- Closes two gas channels in a base and carries valve, sensors and hood.
- Datum: centre of its underside, z up.
- Base, 109 × 24: 2.2 screws at x ±12, ±32, y ±7.3; locating holes 2.15 at x ±47.3, y −7. Rubber seal 1.1 × 1.5 on a 78.4 × 8.6 rectangle, with bars at x −6.6 and −28. Flow element from x −32.5 to −17.5. Push-in ports in both end faces, centred on y 2.5, z −8.8, with release rings of diameter 15.
- Valve, underside z 4.2: ducts at y 0.4, x 28.1, −2.1 and −11.3 (4.4 bore). Feet at z 9.5, 2.2 screws at (−21.5, 3.3), (47.5, 3.3), (6, −6.7), (20, −6.7). Weld bead along its underside at y 6. Its lid hangs down the plate's far side to z 0.3, x −18.2 to 44.2, from y 10.8 outward.
- Sensor nipples, diameter 2: y 0, x −25.5, −30.5 (element's two ends), −35.5. Board at z 7.4, screws (−38, 6), (−26.5, −6).
- Hood: inner wall at y 10.7, windows 3.1 wide at x 49.2 and −39.3, z 6 to 9.2. On the near side (−y) a skirt, x ±49.6, hangs down to z 0.1, its inside at y −10.9 there and −10.7 at z 4.2.
- 7 bar, burst 21; 20,000 yearly.

So many seats, bosses and ducts on one flat piece suit an injection moulding; PA6-GF30 gives the stiffness. At 21 bar the sealed rectangle lifts with 674 mm² × 2.1 MPa = 1.4 kN, or 177 N on each of eight screws.

The rubber lies in a groove 1.7 wide and 1.2 deep, squeezed 20% when the plastic faces meet. Two moulded dowels locate the plate. Each valve duct has a seat 7.7 mm wide and 1.1 deep for a 1.5 mm O-ring, squeezed 27%. Each sensor nipple passes a 3.85 mm bore with an O-ring, above a 2.2 mm land that centres it. Shallow grooves below lead two of these taps to the ends of the flow element.

A rim locates the hood. Two stiff hooks on the far side reach 0.5 mm past the hood's inner wall. The rim is cut away at the near corners, so the hood's wall there can spring while the far wall rides over the hooks.

The part in CadQuery (millimetres):

```python
"""Middle plate. Its underside lies at z 18.5 here, so every z is 18.5 more than in the brief."""

import cadquery as cq

LENGTH = 109
WIDTH = 24
CORNER = 1
END, SIDE = LENGTH / 2, WIDTH / 2
BASE_TOP, PLATE_TOP, SEAM = 18.5, 22.7, 0.25
WALL, DRAFT, GAP = 2.5, 0.5, 0.2
BOSS_D, PILOT_D, CLEAR_D = 5, 1.8, 2.5  # for thread-forming screws of 2.2
SHORT_SCREW, LONG_SCREW = 6.5, 9.5
HOOD_WALL = 1.3
HOOKS_X, HOOK_Z, HOOK_W, HOOK_NOTCH = (49.2, -39.3), (24.5, 27.7), 3.1, (2.8, 0.4)
SKIRT_X = 49.8
RIM_TOP = 25.2
RIM_END = 38
HOOK_BARB = 0.6
PLAY = 0.3
PORT_Y = 2.5
PORT_Z = 9.7
PARTITION = (-8.4, -4.8)
PACK_X = -25
TAP_BAR_X = -28
LEAF_L = 15
GASKET = (78.4, 8.6)
GASKET_GROOVE = (1.7, 1.2)
DOWEL_D, DOWELS = 2, [(-47.3, -7), (47.3, -7)]
SCREWS_X = (-32, -12, 12, 32)
SCREWS_Y = 7.3
SCREW_SEAT = 20.7
PLATE_SCREWS = [(x, s * SCREWS_Y) for x in SCREWS_X for s in (-1, 1)]
VALVE_X = 13
VALVE_W = 62.4
WELD_Y = 6
STAGES_X = (VALVE_X + 15.1, VALVE_X - 15.1)
DUCT_Y = 0.4
RETURN_X = -11.3
RETURN_D = 4.4
DUCT_SEAT_D, DUCT_SEAT = 7.7, 1.1  # for O-rings 4.5 x 1.5
LUGS_X, FOOT_Y, FOOT_Z, FOOT_TOP = (VALVE_X - 34.5, VALVE_X + 34.5), 3.3, 28, 32
HEEL_X, HEEL_Y = (VALVE_X - 7, VALVE_X + 7), -6.7
DUCTS = [(x, DUCT_Y) for x in (*STAGES_X, RETURN_X)]
FEET = [(x, FOOT_Y) for x in LUGS_X] + [(x, HEEL_Y) for x in HEEL_X]
BOARD_T = 1.6
SENSOR_H, SENSOR_POSTS = 3, [(-38, 6), (-26.5, -6)]  # the posts stand on either side of the taps
SENSOR_Z = PLATE_TOP + GAP + SENSOR_H
TAP_PITCH = 5
NIPPLE_D = 2
TAP_BORE, TAP_DEPTH = 3.85, 1.9  # for O-rings 2 x 1.2
TAPS = [(TAP_BAR_X + k * TAP_PITCH, 0) for k in (0.5, -0.5, -1.5)]


def span(middle, size):
    return middle - size / 2, middle + size / 2


def block(start, end, u, v, r=0, draft=DRAFT):
    """A rectangular pad or pocket between the limits u and v; it narrows from start to end."""
    outline = cq.Sketch().rect(abs(u[1] - u[0]), abs(v[1] - v[0]))
    if r:
        outline = outline.vertices().fillet(r)
    return (
        cq.Workplane("XY", origin=(sum(u) / 2, sum(v) / 2, start))
        .placeSketch(outline)
        .extrude(end - start, taper=draft)
    )


def rounds(start, end, centres, d, draft=DRAFT):
    """Round bosses or bores."""
    return (
        cq.Workplane("XY", origin=(0, 0, start))
        .pushPoints(centres)
        .circle(d / 2)
        .extrude(end - start, taper=draft)
    )


def holes(start, end, centres, d):
    return rounds(start, end, centres, d, 0)


def gasket_ring(width, depth):
    """A ring round the channels, with bars over the partition and the laminar pack."""
    top = BASE_TOP + depth
    outer = block(BASE_TOP, top, span(0, GASKET[0] + width), span(0, GASKET[1] + width), 1.6 + width / 2, 0)
    inner = block(BASE_TOP, top, span(0, GASKET[0] - width), span(0, GASKET[1] - width), 1.6 - width / 2, 0)
    ring = outer.cut(inner)
    for x in (sum(PARTITION) / 2, TAP_BAR_X):
        ring = ring.union(block(BASE_TOP, top, span(x, width), span(0, GASKET[1]), draft=0))
    return ring


inner_x, inner_y = END - HOOD_WALL - GAP, SIDE - HOOD_WALL - 0.1
plate = (
    block(PLATE_TOP, BASE_TOP, span(0, LENGTH), span(0, WIDTH), r=CORNER)
    .faces("<Z").edges().chamfer(SEAM)
)

# Rim inside the hood
plate = (
    plate.union(block(PLATE_TOP, RIM_TOP, span(0, 2 * inner_x), span(0, 2 * inner_y), r=0.6))
    .faces(">Z").edges().chamfer(0.4)
    .cut(block(RIM_TOP, PLATE_TOP, span(0, 2 * inner_x - 2.4), span(0, 2 * inner_y - 1.8), r=0.5))
    .cut(block(RIM_TOP, PLATE_TOP, (HEEL_X[0] - 4, HEEL_X[1] + 4), (-SIDE, 0)))
)
for s in (-1, 1):  # open corners let the hood's near wall spring while the far one rides over the hooks
    plate = (
        plate.cut(block(RIM_TOP, PLATE_TOP, (s * RIM_END, s * END), (-SIDE, WALL - inner_y)))
        .cut(block(BASE_TOP, PLATE_TOP, (s * RIM_END, s * SKIRT_X), (-SIDE, HOOK_BARB - inner_y), draft=0))
    )

# Notches for the hood's skirt and the valve lid
plate = (
    plate.cut(block(BASE_TOP, RIM_TOP, span(0, 2 * SKIRT_X), (-SIDE - 1, -inner_y), draft=0))
    .cut(block(BASE_TOP, PLATE_TOP, span(VALVE_X, VALVE_W + 2 * PLAY), (inner_y - GAP, SIDE + 1)))
    .cut(block(RIM_TOP, PLATE_TOP, span(VALVE_X, VALVE_W + 2), (0, SIDE)))
)
for s in (-1, 1):  # scallop over each port
    plate = plate.cut(
        cq.Solid.makeCone(10.4, 8, 1, cq.Vector(s * END, PORT_Y, PORT_Z), cq.Vector(-s, 0, 0))
    )

# Stiff hooks: the hood's wall springs over them, and a blade in the notch below lifts it off again
catch, tip = HOOK_Z[0] + GAP, HOOK_Z[1] - GAP
for x in HOOKS_X:
    hook = (
        cq.Workplane("YZ", origin=(x, 0, 0))
        .polyline([
            (inner_y - 1.2, PLATE_TOP), (inner_y, PLATE_TOP), (inner_y, catch), (inner_y + HOOK_BARB, catch),
            (inner_y + HOOK_BARB, catch + 1), (inner_y - 0.1, tip), (inner_y - 1.1, tip),
        ])
        .close()
        .extrude(HOOK_W / 2 - PLAY, both=True)
    )
    notch = (
        cq.Workplane("XZ", origin=(x, SIDE, PLATE_TOP - HOOK_NOTCH[1] / 2))
        .rect(*HOOK_NOTCH)
        .extrude(SIDE - inner_y)
    )
    plate = plate.union(hook).cut(notch)

# Bosses, gasket groove, coring, ducts and taps
plate = (
    plate.union(rounds(PLATE_TOP, FOOT_Z, FEET, BOSS_D))
    .cut(holes(FOOT_Z, FOOT_TOP - LONG_SCREW - 0.8, FEET, PILOT_D))
    .union(rounds(PLATE_TOP, SENSOR_Z, SENSOR_POSTS, BOSS_D))
    .cut(holes(SENSOR_Z, SENSOR_Z + BOARD_T - SHORT_SCREW - 0.5, SENSOR_POSTS, PILOT_D))
    .cut(gasket_ring(*GASKET_GROOVE))
)
for left, right in zip(SCREWS_X, SCREWS_X[1:]):
    for s in (-1, 1):
        plate = plate.cut(block(BASE_TOP, PLATE_TOP - WALL, (left + 8, right - 4), (s * 6.6, s * 9), r=0.8))
plate = (
    plate.cut(holes(PLATE_TOP, BASE_TOP, PLATE_SCREWS, CLEAR_D))
    .cut(holes(PLATE_TOP, SCREW_SEAT, PLATE_SCREWS, 4.5))
    .union(rounds(BASE_TOP, BASE_TOP - 2, DOWELS, DOWEL_D, draft=2))
    .cut(holes(PLATE_TOP, BASE_TOP, DUCTS[:2], 3))
    .cut(holes(PLATE_TOP, BASE_TOP, DUCTS[2:], RETURN_D))
    .cut(holes(PLATE_TOP, PLATE_TOP - DUCT_SEAT, DUCTS, DUCT_SEAT_D))
    .cut(block(PLATE_TOP, PLATE_TOP - 0.6, span(VALVE_X, VALVE_W), span(WELD_Y, 1.6)))  # room for the valve's weld bead
)

# Each tap has a lead-in, a bore for its O-ring and a land that centres the nipple; grooves lead to the pack's ends
bore = TAP_BORE / 2
for at in TAPS:
    plate = plate.cut(
        cq.Workplane("XZ", origin=(*at, PLATE_TOP))
        .polyline([(0, 0), (bore + 0.25, 0), (bore, -0.45), (bore, -TAP_DEPTH), (0, -TAP_DEPTH)])
        .close()
        .revolve(360, (0, 0, 0), (0, 1, 0))
    )
plate = plate.cut(holes(PLATE_TOP, BASE_TOP, TAPS, NIPPLE_D + GAP))
for x in ((TAPS[0][0], PACK_X + LEAF_L / 2 + 1), (TAPS[1][0], PACK_X - LEAF_L / 2 - 1)):
    plate = plate.cut(block(BASE_TOP, BASE_TOP + 0.8, x, span(0, 1.6)))

result = plate
```
